This part closes the left side of a breaker pole and supports the free ends of its pins. 400,000 are needed a year. Positions are (mm before the rail's face, mm above the rail's centre); depths are from the pole's middle plane.

- The case's opening is 1.5 deep, from 7.25 to 8.75 left, inside a 0.8 rim round front, top and bottom.
- Pins, 2 mm, end 6.55 left: (59.5, 0) and (44, −12.5).
- Seven 2 mm rivets: (40.3, 27.7), (50, 15.5), (55.8, 15.5), (7, −7), (6, −23.5), (22, −27), (40.3, −26.5). Their bosses in the case are bored 3.9, 3.5 deep.
- A 2 mm coupler passes through, swinging 34° at 9 mm radius about the second pin, from (49.7, −5.5) when on to (44.8, −3.5) when tripped and open.
- It must stay on by itself until riveted. The case has ledges at heights 28 and 37.5, 4.45 behind the rail's face, facing right, 0.95 right of the middle plane.
- Parts in the case need steadying from the left: the arc chute, 23.5 to 3.7 before the rail's face and 1.5 to 17.5 up; the magnet's yoke of 1.2 strip, 39.4 to 27.1 before and −3.6 to 14.2 up; the release rod, 41 to 39.55 before, which slides 4.5 down; the bimetal's carrier and the terminal cages, all 12 wide, the cages centred at heights ±35; and an arc cheek with a 2.7 hole at (13.5, −1.5).
- The terminal tongues cross the case's walls 14.6 before the rail's face, 28.3 to 30.25 above and below its centre. The slots left of them need plugging.
- A sealing wire passes at (65.5, 0), through a 1 mm hole.
- 415 V and arcs inside.

The cover insulates, bears pins and must hold itself on, so it is a flat injection moulding in PA6-GF30 V0, 1.5 mm thick to lie flush, with 0.05 mm play inside the rim.

Hubs 4 mm across carry the pins in 2.05 mm holes. The holes run 0.6 mm past the pins' ends, so a long pin can't push the cover off. Round each rivet a 3.8 mm spigot, 3.4 long, enters the case's bore and makes the surface path to the metal longer. The coupler has an arc slot 2.6 wide.

Two hooks reach across to the ledges. Each bends 0.5 mm on the way in. With a shank about 0.95 thick and 8.25 long, the strain is 1.5 × 0.95 × 0.5 / 8.25² = 1.0 %, bearable once for a glass-filled grade. Openings under the barbs let the mould form them without a slide.

The part in CadQuery (millimetres):

```python
"""Cover. x runs right from the pole's middle plane, y back from the rail's face (the front is -y), z up from the rail's centre."""

from math import cos, radians, sin, tan
import cadquery as cq

PITCH = 17.5
WALL = 1.5
SIDE = PITCH / 2
ROOM = SIDE - WALL  # half the width inside
DRAFT = 0.5
SHUT_OFF = 3  # lean of faces where the mould's halves shut on each other
RIM = 0.8  # the case laps the cover's edge
TOP = 43
SHOULDER, FRONT, NOSE = -44, -60, 22.5  # DIN 43880: the nose, 45 high, begins 44 before the rail
BACK = 5.5
RAIL = 17.65  # EN 60715 rail 35 x 7.5: half the recess
LIP = 1.2  # slot for the rail's lip
HOOK = 15.7  # hook and catch reach in to here
LOW_RIB = ROOM - 1.5
HIGH_RIB = ROOM - 3
RIVETS = [(-40.3, 27.7), (-50, 15.5), (-55.8, 15.5), (-7, -7), (-6, -23.5), (-22, -27), (-40.3, -26.5)]
RIVET_D = 2
RIVET_SEAT = 0.7
SPIGOT, SPIGOT_L = 3.8, 3.4  # lengthens the creepage path to a rivet
SNAPS, SNAP_W, SNAP_BARB, SNAP_TIP = (28, 37.5), 3.4, 1, 2.8  # hooks that hold the cover down behind the vent
PIN_D, PIN_L, PIN_END = 2, 14, 7.45
HUB, PIN_SEAT = 4, 4.95
AXLE = (-59.5, 0)
CHEEK = 7
TOGGLE_W = 9.6
PIVOT = (-44, -12.5)
THROW = 24  # lever, open to closed
TRIP = 10  # latch, turned aside by striker and slipping link
COUPLER_R, COUPLER_ON = 9, 129
COUPLER_D = 2
FLAG_PIVOT = (-44.5, 0.8)  # the end pole's trip flag turns here; in this pole the hub takes no pin
TONGUE_Y = -14.6
NOTCH = 2.9  # from the middle: the terminal wall keys into it
CAGE_W = 12
CARRIER_W = 12
ROD_EAR, ROD_TRAVEL = 17.6, 4.5
CHEEK_PEG = (-13.5, -1.5)


def polar(r, angle, about=(0, 0)):
    return about[0] + r * cos(radians(angle)), about[1] + r * sin(radians(angle))


def box(y0, z0, y1, z1, start, end, draft=0):
    """Feature: a rectangle between two corners (y, z), extruded from start to end."""
    middle = (start, (y0 + y1) / 2, (z0 + z1) / 2)
    return cq.Workplane("YZ", origin=middle).rect(y1 - y0, z1 - z0).extrude(end - start, taper=draft)


def boss(points, d, start, end):
    """Feature: round bosses or holes."""
    return cq.Workplane("YZ", origin=(start, 0, 0)).pushPoints(points).circle(d / 2).extrude(end - start)


# Top, front and bottom of a pole
inset = RIM + 0.05
top, shoulder, nose, front = TOP - inset, SHOULDER + inset, NOSE - inset, FRONT + inset
COVER_OUTLINE = [
    (0, top), (shoulder, top), (shoulder, nose), (front, nose), (front, -CHEEK), (front + 0.5, -15.5), (front + 2, -nose),
    (shoulder, -nose), (shoulder, -top), (-2.5, -top), (-2.4, -TOP), (LIP, -TOP),
    (LIP, -RAIL), (0, -RAIL), (0, RAIL), (LIP, RAIL), (LIP, HOOK + 0.4), (2.4, HOOK), (BACK, 20.5), (BACK, 41), (0, 41),
]
CORNERS = [(shoulder, top, 2.5 - inset), (front, nose, 1.3 - inset), (front + 2, -nose, 1.1 - inset), (shoulder, -top, 1.1 - inset)]

RIBS = [
    ((-3.55, 2, -2, 17.6), LOW_RIB),  # behind the arc chute
    ((-24.65, 2, -23.65, 16), LOW_RIB),  # before it
    ((-23.3, 17.6, -4.8, 18.6), LOW_RIB),  # over it
    ((0.6, 39.5, 2.9, 40.8), LOW_RIB),  # narrows the vent's mouth away from the next pole's
    ((-41.1, -2, -39.5, ROD_EAR - ROD_TRAVEL), LOW_RIB),  # before the yoke; guides and stops the rod
    ((-42.3, 3, -41.1, 16), HIGH_RIB),  # before the rod
    ((-2.8, 26.5, -1.2, 30.5), CARRIER_W / 2 + 0.05),  # beside the bimetal's carrier
    *[((-35, z - 0.5, -9.75, z + 0.5), CAGE_W / 2 + 0.15) for z in (-38, -32, 32, 38)],  # cage rails
]

# Cheek round the toggle's axle
cover = boss([AXLE], 2 * CHEEK, -SIDE, -TOGGLE_W / 2 - 0.22).edges("<X").chamfer(0.5)
cover = cover.cut(boss([AXLE], 9.8, -ROOM, 0)).cut(box(AXLE[0], -8, -48, 8, -ROOM, 0))

plate = cq.Workplane("YZ", origin=(-SIDE, 0, 0)).polyline(COVER_OUTLINE).close().extrude(WALL)
for y, z, r in CORNERS:
    plate = plate.edges(cq.selectors.NearestToPointSelector((-SIDE + WALL / 2, y, z))).fillet(r)
cover = cover.union(plate)
cover = cover.cut(boss([polar(6, 180, AXLE)], 1, -SIDE, 0))  # for a sealing wire
cover = cover.union(boss(RIVETS, SPIGOT, -ROOM, -ROOM + SPIGOT_L))
for z0, z1 in (28.3, 30.2), (-30.2, -28.3):  # plugs over the tongues
    cover = cover.union(box(TONGUE_Y - 0.65, z0, TONGUE_Y + 0.65, z1, -ROOM, -NOTCH - 0.1))
cover = cover.union(box(-2.55, -8, -1.55, 19.1, -ROOM, -ROOM + 4.5, DRAFT))  # laps the seam between arc runner and rail

for z in SNAPS:
    hook = box(3.95, z - SNAP_W / 2, BACK, z + SNAP_W / 2, -ROOM, SNAP_TIP, DRAFT)
    hook = hook.cut(
        cq.Workplane("XY", origin=(0, 0, z - SNAP_W))
        .polyline([(SNAP_BARB + 0.2, 3.95), (SNAP_TIP, 3.95), (SNAP_TIP, 4.7)])
        .close()
        .extrude(2 * SNAP_W)
    )
    for way in 1, -1:  # the hook narrows toward its barb
        edge = z + way * SNAP_W / 2
        hook = hook.cut(
            cq.Workplane("XZ")
            .polyline([(-ROOM, edge), (SIDE, edge), polar(PITCH, -way * SHUT_OFF, (-ROOM, edge))])
            .close()
            .extrude(-BACK - 1)
        )
    # window under the barb
    window = box(3.3, z - SNAP_W / 2 - 0.1, BACK, z + SNAP_W / 2 + 0.1, -SIDE, SNAP_BARB, SHUT_OFF)
    window = window.cut(
        cq.Workplane("XY")
        .polyline([(-SIDE, 4.6), (SNAP_BARB, 4.5), (SNAP_BARB, BACK + 1), (-SIDE, BACK + 1)])
        .close()
        .extrude(TOP)
    )
    cover = cover.union(hook).cut(window)

for corners, reach in RIBS:
    cover = cover.union(box(*corners, -ROOM, -reach))
cover = cover.union(box(-38.1, -2.3, -36.4, 12.9, -ROOM, -LOW_RIB).edges("|X").fillet(0.7))  # inside the yoke

# Hubs, with room for the longest pin
hubs = [AXLE, PIVOT, FLAG_PIVOT]
cover = cover.union(boss(hubs, HUB, -ROOM, -PIN_SEAT))
cover = cover.cut(boss(hubs, PIN_D + 0.05, -PIN_SEAT, PIN_END - PIN_L - 0.6))
mouth = PIN_D / 2 + 0.4
for y, z in hubs:
    lead_in = cq.Solid.makeCone(
        mouth, mouth - 0.6 * tan(radians(40)), 0.6, cq.Vector(-PIN_SEAT, y, z), cq.Vector(-1, 0, 0)
    )
    cover = cover.cut(cq.Workplane(obj=lead_in))

cover = cover.union(boss([CHEEK_PEG], 2.4, -ROOM, -HIGH_RIB - 0.2))
cover = cover.cut(boss(RIVETS, RIVET_D + 0.15, -SIDE, SIDE))
cover = cover.cut(boss(RIVETS, 4.8, -SIDE, -SIDE + RIVET_SEAT))

# An arc of the coupler's path, in degrees
first, last = COUPLER_ON - THROW - TRIP, COUPLER_ON + 2
middle = (first + last) / 2
half = (COUPLER_D + 0.6) / 2
inner, outer = COUPLER_R - half, COUPLER_R + half
coupler_slot = (
    cq.Workplane("YZ", origin=(-SIDE, 0, 0))
    .moveTo(*polar(inner, first, PIVOT))
    .threePointArc(polar(inner, middle, PIVOT), polar(inner, last, PIVOT))
    .threePointArc(polar(half, last + 90, polar(COUPLER_R, last, PIVOT)), polar(outer, last, PIVOT))
    .threePointArc(polar(outer, middle, PIVOT), polar(outer, first, PIVOT))
    .threePointArc(polar(half, first - 90, polar(COUPLER_R, first, PIVOT)), polar(inner, first, PIVOT))
    .close()
    .extrude(WALL)
)

result = cover.cut(coupler_slot)
```
